We need the bottom plate of a centrifuge's burst guard, 1,200 a year. It carries the chamber and ties the guard together.

Datum is the chamber's axis; y points to the rear.

- Below: four pillars, M10, on a 290 mm radius at 45 degrees.
- Above: a guard ring of 530 mm outside diameter, and four tie rods, M10, at (±172, -232) and (±150, 248).
- Six M4 screws from above hold the bowl, on a 97 mm radius, the first on +x.
- Two posts, 5 x 24 mm, are welded on at (±211, 230). Each brings down 300 N.
- A motor with a half width of 81 mm lifts out through the middle.
- A sensor passes at (0, -150), 6 mm across, and a copper pipe of 8 mm at (246, -28).
- A lagged pipe, 28 mm across, rises past the plate at (263, -195).

Ring and plate together may weigh 30 kg; the ring takes 14. The space below can be damp.

The ring is welded on, so the plate needs a weldable steel with some strength: S355, 5 mm thick. It weighs under 10 kg.

The outline is a 532 mm square, which just takes the ring. Its corners differ for a reason. At the front they have a 150 mm radius, which clears the lagged pipe by about 3 mm; with 100 mm the pipe would hit. At the rear they have 100 mm, because a 150 mm corner would cut away the ground under the posts.

The central hole is 170 mm, so the motor passes. Pillars and tie rods get eight 11 mm holes for M10. The six bowl screws are tapped straight into the plate, about seven turns of M4, so no nuts have to be held from below. Sensor and pipe pass through 9 and 16 mm holes.

It is a flat plate, so laser cutting gives the whole form. Paint follows after welding.

The model, in CadQuery:

```python
"""Guard floor."""

from math import cos, radians, sin
import cadquery as cq

PLATE_T = 5
BOWL_R = 241
BOWL_T = 1
BOWL_HOLE = 170
COIL_D = 8
COIL_TAIL = 28
COIL_R = BOWL_R + BOWL_T + COIL_D / 2 + 0.1
GUARD_R = 265
PILLAR_R = 290
TIE_RODS = [(s * x, y) for x, y in ((172, -232), (150, 248)) for s in (-1, 1)]
PROBE_AT = (0, -150)
COVER_SCREW_R = 97


def polar(r, angle):
    return r * cos(radians(angle)), r * sin(radians(angle))


def ring(r, count, start=0):
    return [polar(r, start + 360 * i / count) for i in range(count)]


PILLARS = ring(PILLAR_R, 4, 45)
COVER_SCREWS = ring(COVER_SCREW_R, 6)


def holes(d, spots):
    return cq.Workplane("XY").pushPoints(spots).circle(d / 2).extrude(PLATE_T)


r = GUARD_R + 1
floor = (
    cq.Workplane("XY")
    .box(2 * r, 2 * r, PLATE_T, centered=(True, True, False))
    .edges("|Z and <Y")
    .fillet(150)
    .edges("|Z and >Y")
    .fillet(100)
    .cut(holes(BOWL_HOLE, [(0, 0)]))
)
for d, spots in ((11, PILLARS + TIE_RODS), (4, COVER_SCREWS), (9, [PROBE_AT]), (16, [(COIL_R, -COIL_TAIL)])):
    floor = floor.cut(holes(d, spots))

result = floor
```
